Covering for the end of a tip-up seat cushion, one at each end. The rest of the cushion is wrapped in a separate piece that joins this one.

Measured in mm from the seat's pivot, x forward and z up, with the seat down:
- End outline: top (−136, 70), (104, 94), (321, 102), with a gentle crown; underside an arc through (331, 33), (80, −26), (−136, −47). Corner radii: front 28 above and 22 below, rear 22 above and 12 below.
- The cushion's end edges are rounded to 8.
- A pivot pin comes through at (0, 0), with a 30 mm collar at the covering.
- A stop pin comes through at (−74, −13). It is 18 mm thick there, but has a 25 mm collar just outside.
- The cover goes on after the pins are in place.
- It brushes past clothes and bags.

Yearly need: 4,000.

The end is flat apart from its rounded edge, so a single flat piece of 1 mm upholstery cloth will do, die-cut with both openings.

Its edge runs 4.5 mm inside the cushion's outline. That puts the seam with the wrap on the 8 mm rounding, where the two cloths meet at an angle and the seam follows the edge.

The pivot's opening is 31 mm, so it passes the 30 mm collar and closes round it with 0.5 mm to spare. For the stop pin I cut 19 mm, to fit the 18 mm shank and hide the foam. The price is that the 25 mm collar has to be worked through it, which stretches the opening's edge by about a third. The cloth has to be elastic enough for that, and I would try it on the chosen cloth before the die is made.

The model, in FreeCAD:

```python
"""Seat panel, lying flat: the pivot is the origin, y is up, and x runs forward along the seat frame, which rises 10 degrees to the front with the seat down."""

import math
import FreeCAD as App
import Part
from FreeCAD import Vector

CLOTH = 1  # covers are drawn as they lie, without their seam allowances
PIVOT = (66, 324)
TILT, STOP_R = 10, 75  # slope of the seat frame; stop pin behind the pivot
PIN_D = 18
COLLAR = (30, 2)
SEAM = 4.5
SEAT_TOP, CROWN_R = [(-70, 394), (170, 418), (387, 426)], 1800
SEAT_UNDER = [(397, 357), (146, 298), (-70, 277)]
NOSE_TOP_R, NOSE_UNDER_R, CORNER_R = 28, 22, 12
SEAT_PINS = [(0, PIN_D), (-STOP_R, PIN_D)]

pins = [(0, COLLAR[0]), SEAT_PINS[1]]

# the crown is an arc tangent to both straights of the seat top
(x0, y0), (x1, y1), (x2, y2) = SEAT_TOP
rear = math.atan2(y1 - y0, x1 - x0)
front = math.atan2(y2 - y1, x2 - x1)
reach = CROWN_R * math.tan((rear - front) / 2)
crown_start = Vector(x1 - reach * math.cos(rear), y1 - reach * math.sin(rear), 0)
crown_end = Vector(x1 + reach * math.cos(front), y1 + reach * math.sin(front), 0)
crown_centre = crown_start + Vector(math.sin(rear), -math.cos(rear), 0) * CROWN_R
middle = (rear + front) / 2
crown_mid = crown_centre + Vector(-math.sin(middle), math.cos(middle), 0) * CROWN_R

top_rear, top_front = Vector(x0, y0, 0), Vector(x2, y2, 0)
under_front, under_mid, under_rear = [Vector(x, y, 0) for x, y in SEAT_UNDER]

outline = Part.Wire([
    Part.LineSegment(top_rear, crown_start).toShape(),
    Part.Arc(crown_start, crown_mid, crown_end).toShape(),
    Part.LineSegment(crown_end, top_front).toShape(),
    Part.LineSegment(top_front, under_front).toShape(),
    Part.Arc(under_front, under_mid, under_rear).toShape(),
    Part.LineSegment(under_rear, top_rear).toShape(),
])
panel = Part.Face(outline).makeOffset2D(-SEAM).Faces[0].extrude(Vector(0, 0, CLOTH))

# the radii are those of the seat, less the seam
for corner, r in (
    (SEAT_TOP[-1], NOSE_TOP_R),
    (SEAT_UNDER[0], NOSE_UNDER_R),
    (SEAT_TOP[0], NOSE_UNDER_R),
    (SEAT_UNDER[-1], CORNER_R),
):
    point = Vector(*corner, CLOTH / 2)
    nearest = min(panel.Edges, key=lambda e: e.CenterOfMass.distanceToPoint(point))
    panel = panel.makeFillet(r - SEAM, [nearest])

panel.translate(Vector(-PIVOT[0], -PIVOT[1], 0))
panel.rotate(Vector(0, 0, 0), Vector(0, 0, 1), -TILT)

for x, d in pins:
    panel = panel.cut(Part.makeCylinder(d / 2 + 0.5, CLOTH, Vector(x, 0, 0)))

result = panel
Part.show(result)
```
